A hinged lid of 2 mm aluminium sheet is too limp by itself. This part is bonded to its underside. Positions from the machine's centre, x forward.

- The flat inside of the lid runs from x -287 to 231 and y ±119.
- A foam gasket, 10 mm wide, presses up against this part all round an opening at x -230 to 192, y ±110.
- Hinge leaves lie below it at y ±58, on M4 studs at x 209 and 225, 10 mm either side. The open lid can be pushed against its stops with 15 N m per hinge.
- M5 knobs pass at (-279, ±68) and (-250, 0), and M5 pedestal screws at x 37 and 87, y ±25.
- A stiffener, a channel of 2.5 mm sheet, is bonded under this part at x -225 to 187, y ±102. Its openings follow this part's.
- The lid is lifted by hand, so weight counts.
- Damp, warm; 200 a year.

At the hinges, 15 N m bends the sheet over about half the lid's width. With 2 mm alone that is 15,000 / (119 × 2² / 6) = 189 MPa, right at the yield of 5052-H32. A bonded 2.5 mm sheet makes 4.5 mm and brings it to 37 MPa. The same alloy as the lid also grows with it in the sun, so the bond is not sheared.

The blank fills the whole flat of the lid, 518 x 238 mm with 4 mm corners. It therefore reaches from knobs to hinges in one piece and gives the gasket an unbroken face.

Over the rear of the opening nothing but the stiffener is attached, so a window of 210 x 160 mm is cut there. It saves 0.22 kg and stays 30 mm inside the gasket at the sides. Its 20 mm corners avoid sharp notches. All holes are clearance: 4.5 for the studs, 5.5 for the pedestal and 6.6 for the knobs. It is laser-cut flat and left uncoated for the adhesive.

The model, in CadQuery:

```python
"""Lid doubler."""

import cadquery as cq

SIDES = (-1, 1)  # right, left
CLEAR = {3: 3.4, 4: 4.5, 5: 5.5, 6: 6.6}
WALL = 2.5
CORNER_R = 4  # on the corners of the blank
LID_X = (-291, 236)
LID_W = 246
LID_T = 2
LID_NOTCH = 5
DOUBLER_X = (LID_X[0] + 2 * LID_T, LID_X[1] - LID_NOTCH)
DOUBLER_W = LID_W - 4 * LID_T
KNOBS = [(-279, -68), (-279, 68), (-250, 0)]
STIFFENER_WINDOW = (-210, 0, 160)
HINGE_R = 5
HINGE_Y = 58
HINGE_X = LID_X[1] + HINGE_R + 1
HINGE_LID_HOLES = [(x, s * 10) for x in (-17, -33) for s in SIDES]
LID_STUDS = [(HINGE_X + x, s * HINGE_Y + y) for s in SIDES for x, y in HINGE_LID_HOLES]
SWIVEL_X = 62
FLANGE_SCREWS = 50
FLANGE_HOLES = [(i * FLANGE_SCREWS / 2, j * FLANGE_SCREWS / 2) for i in SIDES for j in SIDES]


def lid_openings():
    """The window and the pedestal's holes, through doubler and stiffener."""
    start, end, wide = STIFFENER_WINDOW
    window = (
        cq.Workplane("XY")
        .center((start + end) / 2, 0)
        .rect(end - start, wide)
        .extrude(WALL)
        .edges("|Z")
        .fillet(20)
    )
    holes = (
        cq.Workplane("XY")
        .pushPoints([(SWIVEL_X + x, y) for x, y in FLANGE_HOLES])
        .circle(CLEAR[5] / 2)
        .extrude(WALL)
    )
    return window.union(holes)


rear, front = DOUBLER_X
doubler = (
    cq.Workplane("XY")
    .center((rear + front) / 2, 0)
    .rect(front - rear, DOUBLER_W)
    .extrude(WALL)
    .edges("|Z")
    .fillet(CORNER_R)
    .cut(lid_openings())
)
for places, d in ((KNOBS, CLEAR[6]), (LID_STUDS, CLEAR[4])):
    doubler = doubler.cut(cq.Workplane("XY").pushPoints(places).circle(d / 2).extrude(WALL))

result = doubler
```
